- A cushion under the ball of a prosthetic foot, one to each side. It must reach the ground before the metal behind it does.
- Datum: the carbon sole at the pad's back edge, 5.4 mm above the floor.
- The sole falls 11° towards the toe. It is straight for 3.5 mm, then levels out on a 260 mm radius.
- Behind: a heel spring's nose, about 1.2 mm away at the nearest, and nuts whose lowest edge is 1.4 mm above the floor.
- Sideways: 1 to 32.5 mm from the foot's centreline.
- Unloaded, the carbon ball further forward must touch the floor first.
- Load: the two pads may share up to 4,130 N in a strength test.
- Wet, gritty shell; 3,000 a year.

The pad fills a wedge between a sloping sole and a level floor. It is 5 mm thick at the back and 1.2 mm at the front, 24 mm further on. That puts its tread level, 0.5 mm over the floor: above the ball's contact, but 0.9 mm below the nuts.

The top follows the sole's straight and curved parts, so the glue line stays even. In plan it is 26 mm wide at the back and 30 mm at the front, about 670 mm². If two pads took all of 4,130 N, the pressure would be about 3.1 MPa.

Natural rubber is resilient and takes that squeeze. The pad is pressed in a two-plate mould that parts on the glued face. The wedge has no undercut, so it lifts straight out.

CAD program (CadQuery, mm):

```python
"""Sole pad. A wedge under the ball, which keeps the heel plate's nose and the sleeve nuts off the ground.

The origin is on the sole, at the middle of the pad's back edge. x runs along the sole towards the heel and z stands square to it,
so the tread, level on the foot, slopes by 11 degrees here.
"""

from math import cos, sin
import cadquery as cq

SOLE_FLAT, SOLE_R = 24, 260
PAD_AT = 20.5
PAD_L = 24
PAD_W = 30
PAD_FRONT_T, PAD_BACK_T, PAD_BACK_W = 1.2, 5, 26      # its tread lies level, 0.5 over the floor, and lands before the heel plate's nose can

flat = SOLE_FLAT - PAD_AT               # the pad's top is straight this far, then follows the sole's curve
turn = (PAD_L - flat) / SOLE_R          # in radians


def on_curve(angle):
    """The point on the sole's curve after it has turned by angle."""
    return -flat - SOLE_R * sin(angle), SOLE_R * (1 - cos(angle))


front_x, front_z = on_curve(turn)

outline = (
    cq.Workplane("XY")
    .polyline([
        (0, -PAD_BACK_W / 2),
        (0, PAD_BACK_W / 2),
        (-PAD_L, PAD_W / 2),
        (-PAD_L, -PAD_W / 2),
    ])
    .close()
    .extrude(2 * PAD_BACK_T, both=True)
)

result = (
    cq.Workplane("XZ")
    .moveTo(0, 0)
    .lineTo(-flat, 0)
    .threePointArc(on_curve(turn / 2), (front_x, front_z))
    .lineTo(front_x, front_z - PAD_FRONT_T)
    .lineTo(0, -PAD_BACK_T)
    .close()
    .extrude(PAD_W / 2, both=True)
    .intersect(outline)
)
```
